We need the back of a relay socket: it backs eight terminals and hangs the socket on a 35 mm rail. Millimetres from centre line; lower end; back.

- Housing opening: 28 wide, 2.3 to 77.7, 7.3 deep. Side windows 4.4 long at 10.5, 49.6, 69.5; sills 2.1, 5.5, 2.1 from the back.
- Housing bosses, 5.7 wide with round ends, run in from both sides to ±10.15 at 40, and from the opening's floor to the back. Walls beside the end nuts run back to 4.9, those between the strips to 6.3.
- Nuts, 5.5 square, rear faces: 10.8, -3.6; 66.6; 17.4, and 74.5; 6.9. Then ±3.6, -10.8; 5.5; 6.9. Then 10.8; 18.4; 10.9. Screw tips reach 2.1 behind them; a driver pushes 80 N.
- Live strips: rear faces at 8.7, and at 19.2 under contacts at ±2.2, ±6.6; 42.6, 37.5, which take 4.3 N each.
- Two spacers in front of the strips: rear faces at 9.5, to be held up where no strip backs them, at -12.7; 58.7 and ±6.6; 27.5. They carry the other six terminals, so the driver's 80 N comes through them too.
- Rail: seat at 3.6, upper edge 51.2, lips 1 or 1.5 thick.
- Sliding latch: 6.8 x 3.3, shoulders 9.2 wide, stopped at 14.7.
- Panel screws M3: -10.8; 71 and 10.8; 9.

Pressed in from behind, without tools or glue. V-0, 500,000 a year.

Plastic next to live strips must be V-0, and it must snap in, so this is an injection moulding in PA6-GF30 V0. A 1.2 plate forms the rail seat, with a cored foot above and below the rail.

Hollow posts stand behind the nuts, 5.6 square at the top with a 4 mm bore that ends at least 0.5 past the screw tip. The driver's 80 N gives 80 / (5.6² - 12.6) = 4.3 MPa. Ribs back the strips, and stools take the relay's push behind the contacts. Three more ribs hold up the spacers; the one at -12.7, 1.1 x 5.5 at the top, would bear the driver's push even alone, at 80 / (1.1 × 5.5) = 13 MPa.

Two hooks, 5 wide, reach about 2 behind the upper lip. Their 20° wedge bears on the lip's edge and presses either thickness against the seat. A T-slot guides the latch, and its end is the latch's upper stop.

Six barbs, 0.45 proud, catch about 0.37 behind the housing's walls; their ramps lead them in. Sleeves round the panel screws reach the housing's flange at 7.3, so tightening doesn't bend it.

CAD program (build123d, mm):

```python
"""Cover."""

from math import isclose, radians, tan
from build123d import *

WIDTH, LENGTH, WALL, DRAFT, PLAY = 30, 80, 1, 0.5, 0.2
SIDE, INSIDE, SLOPE = WIDTH / 2, WIDTH / 2 - WALL, tan(radians(DRAFT))
FLANGE, LOW, SHOULDER, FACE, HIGH, SKIN = 8.5, 19, 23, 29.5, 40, 1.2
COLUMNS = [4.4 * k for k in (1.5, 0.5, -0.5, -1.5)]
NC_ROW = 47.3
NO_ROW = NC_ROW - 4.1
COMMON_ROW = NO_ROW - 6.3
COIL_ROW = COMMON_ROW - 6.35
BLADES = dict(enumerate([(x, y) for y in (NC_ROW, NO_ROW, COMMON_ROW) for x in COLUMNS] + [(x, COIL_ROW) for x in COLUMNS[::3]], 1))
MODULE_X = 4
PANEL_SLOTS, PANEL_L, PANEL_W = [(-10.8, 71), (10.8, 9)], 6.5, 3.5
NOTCH_X = 13
NOTCH_Y = 40
NOTCH_BOSS_W = 5.7
WINDOWS = [(10.5, 2.1), (49.6, 5.5), (69.5, 2.1)]
WINDOW_L = 4.4
WINDOW_INNER_H = 1.4  # the roof falls inward and keeps live metal 4 from the outside
X1, X2, X3, X4 = [7.2 * k for k in (1.5, 0.5, -0.5, -1.5)]
Y_NC, Y_MID, Y_TOP = [58.7 + 7.9 * k for k in range(3)]
Y_COMMON, Y_COIL, Y_SET_BACK = LENGTH - Y_TOP, 14.2, 18.4
TERMINALS = {
    1: (X1, Y_NC, HIGH, 55), 2: (X2, Y_NC, HIGH, 20), 3: (X3, Y_NC, HIGH, 0), 4: (X4, Y_NC, HIGH, -40),
    5: (X1, Y_MID, FACE, 25), 6: (X1, Y_TOP, LOW, -25), 7: (X3, Y_TOP, LOW, -60), 8: (X3, Y_MID, FACE, -40),
    9: (X1, Y_SET_BACK, SHOULDER, 45), 10: (X2, Y_COMMON, LOW, 45), 11: (X3, Y_COMMON, LOW, 30), 12: (X4, Y_COMMON, LOW, 45),
    13: (0, Y_COIL, FACE, -40), 14: (X4, Y_COIL, FACE, 90)}
PAD_SINK = 9.5
LEAD_L = 0.5
SCREW_L = 5.5
TIP_ROOM = 0.5
PAD = 5.6
PAD_W = 6
WASHER_T = 0.8
NUT_H = 1.8
STRIP_T = 0.8
STRIP_W = 2.2
SEAT = FACE - PAD_SINK
REAR = LOW - PAD_SINK
SEAT_END = 1
NC, NO, COMMON, COIL = (1, 2, 3, 4), (5, 6, 7, 8), (9, 10, 11, 12), (13, 14)
CONTACT_Y, FLUSH_X, FLUSH_Y = 19.9, (PAD_W - STRIP_W) / 2, (PAD - STRIP_W) / 2
MODULES = {13: (MODULE_X, CONTACT_Y), 14: (-MODULE_X, CONTACT_Y)}
APART = 4.4  # strips with no unbroken wall between them: 4 of creepage, and their play
INNER, OUTER = [(APART + STRIP_W) * k for k in (0.5, 1.5)]
UPPER_JOINT, LOWER_JOINT = 50.2, 29.3  # where housing and spacers meet
TWIN, FAN_FROM, STAGGER, FAN_TO, INNER_TO, OUTER_TO = 1.8, 58.3, 0.7, 54.1, 52, 48.4
NC_TURN, COMMON_TURN, COIL_TURN = 53, 25, 23.5
LANES = {  # corners in plan, from the pad
    **{n: [(x, Y_NC), (x, NC_TURN)] for n, x in zip(NC, (X2 + 2 * INNER, X2, X3, X3 - 2 * INNER))},
    5: [(X1 + FLUSH_X, Y_MID), (X1 + FLUSH_X, 57), (OUTER, 52.4), (OUTER, OUTER_TO)],
    **{n: [(x, Y_TOP - FLUSH_Y), (X2 + s * TWIN, Y_TOP - FLUSH_Y), (X2 + s * TWIN, FAN_FROM - s * STAGGER),
           (s * INNER, FAN_TO), (s * INNER, INNER_TO), (BLADES[n][0], UPPER_JOINT)] for n, x, s in ((6, X1, 1), (7, X3, -1))},
    8: [(X3 - FLUSH_X, Y_MID), (X3 - FLUSH_X, 61.1), (-OUTER, 56.8), (-OUTER, OUTER_TO)],
    **{n: [TERMINALS[n][:2], (TERMINALS[n][0], LOWER_JOINT + 2 * PLAY)] for n in (9, 12)},
    **{n: [(x, Y_COMMON), (x, COMMON_TURN + WALL), (BLADES[n][0], LOWER_JOINT)] for n, x in ((10, X2), (11, X3))},
    13: [(0, Y_COIL + FLUSH_Y), (MODULE_X, Y_COIL + FLUSH_Y), (MODULE_X, COIL_TURN)],
    14: [(X4, Y_COIL), (X4, CONTACT_Y), MODULES[14], (-MODULE_X, COIL_TURN)]}
IN_COLUMN = {NC_ROW: 50.6, NO_ROW: 46.2, COMMON_ROW: 33.9, COIL_ROW: 27}  # where a lane has reached its blade's column
FOOT_AT = 0.6
HOLLOW = FLANGE - SKIN
POCKET = PAD_W + 0.25
END = Y_COMMON - POCKET / 2 - REAR * SLOPE
RIB_W = 1.1
POST_BORE = 4
PROPS = [(X4 - FLUSH_X, Y_NC), (COLUMNS[0], 27.5), (COLUMNS[3], 27.5)]  # ribs behind the spacers, where no strip backs them
RAIL_LOWER, RAIL_RECESS, RAIL_FLOOR = 15.7, 35.5, 3.6
RAIL_UPPER, DECK = RAIL_LOWER + RAIL_RECESS, RAIL_FLOOR + SKIN
HOOK_H, HOOK_REACH, HOOK_W, WEDGE, WEDGE_H = RAIL_FLOOR - 1.6, 2, 5, tan(radians(20)), 0.7
COVER_SIDE, COVER_END, BARB, BARB_LAND, BARB_PLAY = INSIDE - 0.1, END + 0.15, 0.45, 0.4, 0.1
FOOT_CORINGS = [(-12.6, -6.1, 3.7, 14.5), (6.1, 8, 3.7, 14.5), (-12.6, 12.6, 52.5, 66.5), (-7.8, 12.6, 67.7, 76.3)]
LATCH_W = 6.8
ROOF = 3.4
WING_W = 9.2
WING_T = 1.6
WING_END = 14.7
LATCH_T = ROOF - PLAY / 2


def box(left, right, lower, upper, foot, top, mode=Mode.ADD):
    with Locations(((left + right) / 2, (lower + upper) / 2, (foot + top) / 2)):
        Box(abs(right - left), abs(upper - lower), abs(top - foot), mode=mode)


def patch(left, right, lower, upper):
    with BuildSketch() as plan:
        with Locations(((left + right) / 2, (lower + upper) / 2)):
            Rectangle(abs(right - left), abs(upper - lower))
    return plan.sketch


def square(x, y, w, h=None):
    return patch(x - w / 2, x + w / 2, y - (h or w) / 2, y + (h or w) / 2)


def oval(x, y, d, length=0, angle=90):
    with BuildSketch() as plan:
        with Locations((x, y)):
            SlotOverall(length, d, rotation=angle) if length else Circle(d / 2)
    return plan.sketch


def band(points, width):
    """A band of even width along a line, with mitred corners."""
    points = [Vector(p) for p in points]
    normals = [(b - a).normalized().rotate(Axis.Z, 90) for a, b in zip(points, points[1:])]
    mitres = [(a + b) * (width / 2 / (1 + a.dot(b))) for a, b in zip(normals[:1] + normals, normals + normals[-1:])]
    with BuildSketch() as plan:
        Polygon(*[p - m for p, m in zip(points, mitres)], *[p + m for p, m in zip(points, mitres)][::-1], align=None)
    return plan.sketch


def drafted(plan, top, foot=0, mode=Mode.ADD):
    """Extrudes a plan from foot to top, narrowing by the draft; slides form the socket's two sides, which need none."""
    solid = extrude(plan, abs(top - foot), mode=Mode.PRIVATE).solid()
    sides = solid.faces().filter_by(Plane.YZ).filter_by(lambda face: isclose(abs(face.center().X), SIDE))
    solid = solid.draft(solid.faces().filter_by(Plane.XY, reverse=True) - sides, Plane.XY, DRAFT)
    add((solid if top > foot else solid.mirror(Plane.XY)).moved(Pos(Z=foot)), mode=mode)


def core(plan, top, foot=0):
    drafted(plan, top, foot, Mode.SUBTRACT)


def prism(profile, plane, width, mode=Mode.ADD):
    with BuildSketch(plane) as section:
        Polygon(*profile, align=None)
    extrude(section.sketch, width / 2, both=True, mode=mode)


def inward(n):
    """The way in y from a terminal to the relay."""
    return -1 if n in NC + NO else 1


def pad(n):
    x, y, face, _ = TERMINALS[n]
    return x, y, face - PAD_SINK


def seat(n):
    """The middle of a receptacle's foot, which lies off its blade, up the socket in the NC and common rows, down it in the others."""
    x, y = BLADES[n]
    return x, y + (FOOT_AT if n in NC + COMMON else -FOOT_AT)


def level(n):
    return SEAT if n in NC + COIL else REAR


def lane(n):
    """A strip's way in plan, from its pad to under its receptacle."""
    x, y = BLADES[n]
    return [*LANES[n], (x, IN_COLUMN[y]), (x, seat(n)[1] + inward(n) * SEAT_END)]


def notch(s, width):
    return oval(s * SIDE, NOTCH_Y, width, 2 * (SIDE - NOTCH_X) + width, 0)


def beds(numbers, foot):
    """Ribs behind the strips and hollow posts behind their nuts"""
    for n in numbers:
        x, y, z = pad(n)
        top = z - STRIP_T - NUT_H
        drafted(band(lane(n), RIB_W), level(n) - STRIP_T, foot)
        extrude(square(x, y, POCKET).moved(Pos(Z=top)), NUT_H, mode=Mode.SUBTRACT)
        drafted(square(x, y, PAD + 2 * (z - foot) * SLOPE), top, foot)
        core(oval(x, y, POST_BORE), min(foot, z + WASHER_T - SCREW_L - TIP_ROOM), top)


def latch_way():
    with BuildPart() as way:
        drafted(square(0, WING_T / 2 - LATCH_T, WING_W + 3 * PLAY, WING_T + PLAY + 2 * WING_END * SLOPE), WING_END)
    return way.part.rotate(Axis.X, -90)


with BuildPart() as cover:
    box(-COVER_SIDE, COVER_SIDE, COVER_END, LENGTH - COVER_END, RAIL_FLOOR, DECK)

    # two feet, with the rail recess between them
    for ends in ((COVER_END, RAIL_LOWER), (RAIL_UPPER, LENGTH - COVER_END)):
        drafted(patch(-COVER_SIDE, COVER_SIDE, *ends), 0, RAIL_FLOOR)
    for cell in FOOT_CORINGS:
        core(patch(*cell), ROOF)

    # beds for the rear strips, stools that take the relay's push behind their receptacles, ribs behind the spacers
    beds(NO + COMMON, DECK)
    for n in NO + COMMON:
        drafted(square(*seat(n), STRIP_W, 2 * SEAT_END), SEAT - STRIP_T, DECK)
    for x in COLUMNS:
        drafted(band([(x, COMMON_ROW), (x, NO_ROW)], RIB_W), REAR - STRIP_T, DECK)
    for x, y in PROPS:
        drafted(square(x, y, SKIN, PAD), REAR, DECK)

    # sleeves take the panel screws' force
    for x, y in PANEL_SLOTS:
        drafted(oval(x, y, PANEL_W + 2 * WALL, PANEL_L + 2 * WALL), HOLLOW, DECK)
        core(oval(x, y, PANEL_W + PLAY / 2, PANEL_L + PLAY / 2), HOLLOW)

    # each side: fixed rail hook, room for the boss, three barbs
    tip = RAIL_UPPER - HOOK_REACH
    hook = [(tip, 0), (RAIL_UPPER + WALL, 0), (RAIL_UPPER + WALL, HOOK_H + WEDGE_H), (RAIL_UPPER, HOOK_H + WEDGE_H),
            (RAIL_UPPER - WEDGE * WEDGE_H, HOOK_H), (tip + WALL, HOOK_H), (tip, HOOK_H - LEAD_L)]
    for s in (-1, 1):
        prism(hook, Plane.YZ.offset(s * (COVER_SIDE - PLAY - HOOK_W / 2)), HOOK_W)
        core(notch(s, NOTCH_BOSS_W + 2 * PLAY), DECK)
        for y, sill in WINDOWS:
            root, z, top = COVER_SIDE - WALL, sill + BARB_PLAY, sill + BARB_PLAY + WINDOW_INNER_H
            barb = [(root, RAIL_FLOOR), (COVER_SIDE, RAIL_FLOOR)] if z > DECK else [(root, z)]
            barb += [(COVER_SIDE, z), (COVER_SIDE + BARB, z), (COVER_SIDE + BARB, z + BARB_LAND), (COVER_SIDE, top), (root, top)]
            prism([(s * x, z) for x, z in barb], Plane.XZ.offset(-y), WINDOW_L - 2 * PLAY)

    # T-slot for the latch; its end is the latch's upper stop
    box(-LATCH_W / 2 - PLAY, LATCH_W / 2 + PLAY, 0, RAIL_LOWER, 0, ROOF, Mode.SUBTRACT)
    add(latch_way(), mode=Mode.SUBTRACT)

result = cover.part
```
